The central pinion of a one-stage planetary gearbox drives three planets and is carried by the input shaft.

- Planets: 48 teeth, module 0.6, 20 degrees, profile shift -0.45, on a circle of 18 mm radius round the axis. They are hardened.
- The input shaft's end face is the datum. It has a 6 mm bore, 18.5 mm deep.
- The planets' teeth lie from 0.9 to 14.9 mm in front of that face. The planet carrier stands at 15.5 mm, with a 12 mm recess 1 mm deep.
- Backlash in each mesh: 0.05 mm, shared equally.
- Torque: 4.0 N m continuous, 6.5 N m peak, at 800 rpm, in grease for 20,000 hours.
- 3,000 a year.

The centre distance leaves room for 12 teeth. So few would be undercut without a profile shift of about 0.3. I use +0.45, which also cancels the planets' shift and thickens the tooth roots. The gear is 8.94 mm across its tips.

Its teeth are the most heavily loaded in the gearbox, so it is 16MnCr5: hobbed, case-hardened, then barrel-polished. The margin against pitting is thin, and a life test must confirm it.

The teeth are 15 mm long and overlap the planets at both ends. The tips are chamfered at the free end to slide into mesh.

The shank is 6.03 mm, ground after hardening and pressed in for 18 mm. It is thinner than the 6.24 mm root circle, so the hob can run out over it. At 6.5 N m it sees 16T/πd³ = 151 MPa in shear.

The part in CadQuery (millimetres):

```python
"""Sun gear."""

import math
import cadquery as cq

PRESS = 0.03
LEAD = 0.5  # lead-in chamfer
MODULE, PRESSURE_ANGLE, SHIFT, THINNING = 0.6, 20, 0.45, 0.025  # each wheel gives half the backlash
SUN_TEETH = 12
SUN_D = MODULE * (SUN_TEETH + 2 + 2 * SHIFT)
SUN_W = 15
SUN_SHANK_D = 6
SUN_SHANK_L = 18


def polar(radius, angle):
    return radius * math.cos(math.radians(angle)), radius * math.sin(math.radians(angle))


def flank(teeth, shift, root_d, tip_d, thinning, steps=4):
    """Points (radius, half the tooth's angle) up an involute flank."""
    alpha = math.radians(PRESSURE_ANGLE)
    pitch_r = MODULE * teeth / 2
    base_r = pitch_r * math.cos(alpha)
    half = (MODULE * (math.pi / 2 + 2 * shift * math.tan(alpha)) - thinning) / (2 * pitch_r) + math.tan(alpha) - alpha
    start = max(base_r, root_d / 2)
    radii = [start + (tip_d / 2 - start) * k / steps for k in range(steps + 1)]
    rolls = [math.acos(min(1, base_r / r)) for r in radii]
    return [(r, math.degrees(half - math.tan(a) + a)) for r, a in zip(radii, rolls)]


def gear(teeth, shift, root_d, tip_d, thinning):
    """The outline of a spur gear, with a tooth on +x."""
    side, step = flank(teeth, shift, root_d, tip_d, thinning), 360 / teeth
    foot, tip = side[0][1], side[-1][1]
    wire = cq.Workplane("XY").moveTo(*polar(root_d / 2, -foot))
    for middle in (k * step for k in range(teeth)):
        wire = (
            wire.lineTo(*polar(side[0][0], middle - foot))
            .spline([polar(r, middle - a) for r, a in side[1:]], includeCurrent=True)
            .threePointArc(polar(tip_d / 2, middle), polar(tip_d / 2, middle + tip))
            .spline([polar(r, middle + a) for r, a in side[-2::-1]], includeCurrent=True)
            .lineTo(*polar(root_d / 2, middle + foot))
            .threePointArc(polar(root_d / 2, middle + step / 2), polar(root_d / 2, middle + step - foot))
        )
    return wire.close()


SUN_SHANK = SUN_SHANK_D + PRESS

lead_in = (
    cq.Workplane("XZ")
    .polyline([(SUN_D / 2 - LEAD, SUN_W), (SUN_D / 2 + LEAD, SUN_W), (SUN_D / 2 + LEAD, SUN_W - 2 * LEAD)])
    .close()
    .revolve(360, (0, 0, 0), (0, 1, 0))
)
shank = cq.Workplane("XY").circle(SUN_SHANK / 2).extrude(-SUN_SHANK_L).faces("<Z").edges().chamfer(LEAD)

result = (
    gear(SUN_TEETH, SHIFT, SUN_D - 4.5 * MODULE, SUN_D, THINNING)
    .extrude(SUN_W)
    .cut(lead_in)
    .union(shank)
)
```
